A laboratory tank has a lid that grips two electric plugs. To open it, the user pushes down on two fixed points with the thumbs while the fingers raise the lid. This part is one of those points.
- It stands on a flat, round seat 13.4 mm across, level with the tank's rim.
- An M4 screw comes up through the middle of the seat and reaches 5 mm above it.
- The lid is 3 mm thick, lies on the rim, and has a 10 mm hole round the part. It must lift off freely.
- The thumb needs at least 4 mm above the lid.
- Load: 13 N to open the lid, so 6.5 N on each thumb.
- Salt buffer drips on it, and it is rinsed with water and detergent.
- Quantity: 4,000 a year.

At 6.5 N strength decides nothing. What matters is a rounded top for the thumb, a sound M4 thread and resistance to salt drips. Stainless steel 316 gives all three, and a plain round part comes off a bar lathe in one set-up with no mould to pay for.

The diameter is 9 mm, which leaves 0.5 mm all round in the lid's hole. The height is 7.5 mm: 3 mm passes through the lid and 4.5 mm stands above it. A 2.5 mm radius rounds the top edge, so it does not dig into the thumb and the lid's hole finds its way over it.

The M4 thread runs right through, and the screw fills its lower 5 mm.

The model, in CadQuery:

```python
"""Post. A thumb on it holds the tank down while the lid is drawn off its plugs."""

import cadquery as cq

POST_D = 9
POST_H = 7.5
POST_DOME = 2.5
FIXING_D = 4

# The dome runs in to the edge of the fixing hole, leaving no flat on top
post = (
    cq.Workplane("XZ")
    .moveTo(FIXING_D / 2, 0)
    .lineTo(POST_D / 2, 0)
    .lineTo(POST_D / 2, POST_H - POST_DOME)
    .tangentArcPoint((FIXING_D / 2, POST_H), relative=False)
    .close()
    .revolve(360, (0, 0, 0), (0, 1, 0))
)

result = post
```
